Two of these close the water outlets of a pool cleaner, so the yearly need is 100,000. The jet, about 4.7 m³/h, pushes the flap open; when the jet stops, it has to fall shut by itself under water.

Datum is the hinge axis, which is horizontal. The seat runs down from it and leans 20° from the vertical, its foot farther out. The window is 28.6 mm wide and ends 32.5 mm down the slope. The recess round the flap is 34.9 mm long and 31.7 mm wide at its narrow foot. Two 2 mm hinge pins come in from the sides, with their inner ends 10.2 mm from the middle. Behind the hinge the housing's roof is flat, 0.2 mm below the axis, from 2.5 mm inward; use it to stop the flap near 70°.

Easy movement matters more here than strength. A plain ABS plate, 31.2 mm wide and 2.2 mm thick, reaches 34.5 mm down from the hinge. It overlaps the window by 2 mm at the foot and about 1.3 mm at each side, and clears the recess.

The pin holes are 2.24 mm wide, so a little grit doesn't bind them. Each is 6.5 mm deep and takes 5.4 mm of pin.

Above the hinge a heel goes on for 3.8 mm. With the flap open a little past 70°, the heel's end meets the roof as the stop.

The sealing face is flat, and the mould parts at its edge. A core pin from each side forms the hinge holes.

ABS is only about 5% denser than water, so the flap closes gently. That has to be tested in the pool.

The part in build123d (millimetres):

```python
"""Outlet flap. Its hinge is the x axis; the plate runs toward +y, with its outer face up."""

from build123d import *

DRAFT = 1.0
RIB_DRAFT = 0.6
FLAP_W, FLAP_L, FLAP_T, FLAP_HEEL, FLAP_PIN, FLAP_PIN_L = 31.2, 34.5, 2.2, 3.8, 2, 8


def outline(*corners):
    """A face through corners (a, b), or (a, b, radius) where one is rounded."""
    if sum(p[0] * q[1] - q[0] * p[1] for p, q in zip(corners, corners[1:] + corners[:1])) < 0:
        corners = corners[::-1]
    face = Face(Wire.make_polygon([(c[0], c[1], 0) for c in corners]))
    for a, b, radius in (c for c in corners if len(c) == 3):
        face = face.fillet_2d(radius, [face.vertices().sort_by_distance((a, b, 0))[0]])
    return face


def oblong(length, width, radius=0, at=(0, 0)):
    return outline(*[(at[0] + sx * length / 2, at[1] + sy * width / 2, *([radius] if radius else [])) for sx, sy in ((1, 1), (-1, 1), (-1, -1), (1, -1))])


def drafted(sketch, z0, z1, angle=RIB_DRAFT):
    """The sketch stands at z0 and narrows toward z1."""
    with BuildPart() as body:
        with BuildSketch():
            add(sketch)
        extrude(amount=abs(z1 - z0), taper=angle)
        if z1 < z0:
            mirror(about=Plane.XY, mode=Mode.REPLACE)
    return body.part.moved(Location((0, 0, z0)))


def across(section, plane, half):
    """A section on that plane, extruded to both sides."""
    with BuildPart() as body:
        with BuildSketch(plane):
            add(section)
        extrude(amount=half, both=True)
    return body.part


with BuildSketch() as section:
    add(outline((-FLAP_HEEL, 0), (FLAP_L, 0), (FLAP_L, FLAP_T, 0.6), (-FLAP_HEEL, FLAP_T, 1.5)))
    Circle(FLAP_T)
with BuildPart() as flap:
    add(across(section.sketch, Plane.YZ, FLAP_W))
    add(drafted(oblong(FLAP_W, 60, 0, (0, 15)), 0, 5, DRAFT) + drafted(oblong(FLAP_W, 60, 0, (0, 15)), 0, -5, DRAFT), mode=Mode.INTERSECT)
    with Locations((FLAP_W / 2, 0), (-FLAP_W / 2, 0)):
        Cylinder(FLAP_PIN / 2 + 0.12, 2 * FLAP_PIN_L - 3, rotation=(0, 90, 0), mode=Mode.SUBTRACT)

result = flap.part
```
